Four of these hold a window pane to the back of a sheet steel door, one on each side: 16,000 a year. Two are fixed for good. The other two come off when broken glass is replaced, and I want one part for all four places.

Take the outer edge of the pane's sponge channel as datum, on the door's inner face.
- The channel is 5 mm thick when free and should be pressed by 0.5 mm. The glass starts 1.5 mm inward.
- The window's edge is 8.5 mm inward at the nearest side. Nothing may show in it.
- Outward, the door is flat for 18.5 mm.
- The removable ones go on M4 studs, 11 mm outward. Each stud has a weld flange 5.5 mm across and 0.8 mm high, and its nut has a 10 mm flange.
- Glass may be cut 1 mm too large or too small.

Tightening the nut must not load the glass. Indoor use, painted with the door.

A Z-shaped clip does this. Its foot lies on the door, a step rises beside the channel, and a lip reaches over it. The nut presses the foot onto the door, so its load never enters the glass.

The step puts the lip's underside 4.5 mm above the door, which gives the 0.5 mm squeeze whatever the nut's torque. The lip is 7 mm long: it covers 5.5 mm of glass and, with glass of the right size, ends 1.5 mm out of sight. With glass cut 1 mm short, the loose clip on the nearest side sits 1 mm further inward, and its lip still ends 0.5 mm out of sight. An 8 mm lip would show there by 0.5 mm.

The foot is 17 mm long and has an 8 x 6 mm slot. Round the 5.5 mm weld flange this leaves 1.25 mm of travel each way, enough for glass cut 1 mm out. At 1 mm the sheet is thicker than the 0.8 mm flange, so the nut clamps the clip and not the flange. The fixed pair is spot welded through the same foot.

At 16,000 a year a progressive die pays. It works from DC01 strip slit to the flat's length. The clips are 26 mm wide, tumbled and powder coated.

CAD program (CadQuery, mm):

```python
"""Pane clip. The channel's back lies at x = 0, the door at z = 0."""

import cadquery as cq

T, R = 1, 1  # sheet and inside bend radius
PANE_T = 2
CHANNEL_T = 1.5
SQUEEZE = 0.5
GLAZED_T = PANE_T + 2 * CHANNEL_T
CLIP_W = 26
CLIP_LIP = 7  # stays out of the window when the pane is cut 1 under
CLIP_STEP = GLAZED_T - SQUEEZE
CLIP_FOOT = 17
SLOT, SLOT_AT = (8, 6), 11  # round the stud's flange, with travel for a pane that is cut 1 over or under

near = cq.selectors.NearestToPointSelector

clip = (
    cq.Workplane("XZ")
    .polyline([
        (-CLIP_FOOT, 0),
        (0, 0),
        (0, CLIP_STEP),
        (CLIP_LIP, CLIP_STEP),
        (CLIP_LIP, CLIP_STEP + T),
        (-T, CLIP_STEP + T),
        (-T, T),
        (-CLIP_FOOT, T),
    ])
    .close()
    .extrude(CLIP_W / 2, both=True)
    # outsides of the bends, then their insides
    .edges(near((0, 0, 0)) + near((-T, 0, CLIP_STEP + T)))
    .fillet(R + T)
    .edges(near((-T, 0, T)) + near((0, 0, CLIP_STEP)))
    .fillet(R)
)

slot = cq.Workplane("XY").center(-SLOT_AT, 0).slot2D(*SLOT).extrude(T)

result = clip.cut(slot)
```
